Fingertips set a pair of dividers with this nut, which runs on an M4 x 0.7 brass screw. One turn moves the points by up to 3.8 mm, and a change of 0.2 mm should take at least 2 mm of fingertip movement. One end pushes on the flat face of a loose collar, 7.4 mm in diameter with a 4.2 mm bore; the other end finally meets a stop with a flat 5 mm across. From 1 mm past the collar's face, the space is clear to 12 mm from the screw's axis. Keep the length under 10 mm, because it takes away travel. The load is 12 N along the screw, and users may force the nut with 25 N at the fingertips. Hands can be damp. 6,000 a year.

Fineness sets the wheel. At 13.8 mm in diameter, 0.2 mm at the points is 0.2 / 3.8 x π x 13.8 = 2.3 mm at the rim. The wheel is 3.2 mm wide with a diamond knurl, 0.2 mm deep.

A hub of 7.6 mm, 2.8 mm long, holds the wheel away from the collar and runs into it with a 1.2 mm fillet. A 6.4 mm boss behind, 1.8 mm long, meets the stop. Together they give 7.8 mm of thread, 11 turns, which steadies the nut on the screw.

The hub bears on a ring from 4.5 to 5.5 mm, since friction close to the screw has little lever. With friction of 0.15, 12 N takes 12 x (0.42 + 0.375) = 9.5 N mm, or 1.4 N at the rim. The nut is one solid piece, turned, knurled and tapped from free-cutting brass bar.

CAD program (CadQuery, mm):

```python
"""Adjusting nut."""

from math import cos, pi, radians, sin, tan
import cadquery as cq

THREAD_D = 4
MOUTH_D = 4.5
WHEEL_D, WHEEL_T, HUB_D, HUB_LENGTH, HUB_FILLET = 13.8, 3.2, 7.6, 2.8, 1.2
THRUST_D, THRUST_RELIEF = 5.5, 0.15  # collar and nut bear on oiled rings close to the screw
BOSS_D, BOSS_LENGTH = 6.4, 1.8  # behind the wheel
WHEEL_TEETH = 44
KNURL_DEPTH = 0.2
KNURL_ANGLE = 30
EDGE = 0.3


def knurled(d, length, teeth):
    """A chamfered cylinder, up from z = 0, with a diamond knurl: peaks and roots alternate round it and along it."""
    rows = round(2 * length * teeth / (pi * d) * tan(radians(KNURL_ANGLE)))

    def point(i, j):
        r, angle = d / 2 - KNURL_DEPTH * ((i + j) % 2), radians(180 * i / teeth)
        return cq.Vector(r * cos(angle), r * sin(angle), length * j / rows)

    grid = [[point(i, j) for i in range(2 * teeth)] for j in range(rows + 1)]
    flanks = [(grid[j][i], grid[j][(i + way) % (2 * teeth)], grid[k][i])
              for j in range(rows + 1) for i in range(j % 2, 2 * teeth, 2) for way in (-1, 1) for k in (j - 1, j + 1) if 0 <= k <= rows]
    faces = [cq.Face.makeFromWires(cq.Wire.makePolygon(corners, close=True)) for corners in (grid[0], grid[-1], *flanks)]
    knurl = cq.Solid.makeSolid(cq.Shell.makeShell(faces))
    return (
        cq.Workplane("XY")
        .circle(d / 2 + EDGE)
        .extrude(length)
        .edges("%CIRCLE")
        .chamfer(2 * EDGE)
        .intersect(cq.Workplane(obj=knurl))
    )


nut = (
    cq.Workplane("XZ")
    .polyline([(0, 0), (THRUST_D / 2, 0), (HUB_D / 2, THRUST_RELIEF), (HUB_D / 2, HUB_LENGTH), (0, HUB_LENGTH)])
    .close()
    .revolve(360, (0, 0, 0), (0, 1, 0))
    .union(knurled(WHEEL_D, WHEEL_T, WHEEL_TEETH).translate((0, 0, HUB_LENGTH)))
)
nut = nut.edges(
    cq.selectors.BoxSelector(
        (-HUB_D / 2 - 0.1, -HUB_D / 2 - 0.1, HUB_LENGTH - 0.1),
        (HUB_D / 2 + 0.1, HUB_D / 2 + 0.1, HUB_LENGTH + 0.1),
        boundingbox=True,
    )
).fillet(HUB_FILLET)
nut = nut.faces(">Z").workplane(origin=(0, 0, 0)).circle(BOSS_D / 2).extrude(BOSS_LENGTH)
nut = nut.faces("<Z").workplane(origin=(0, 0, 0)).cskHole(THREAD_D, MOUTH_D, 90)

result = nut
```
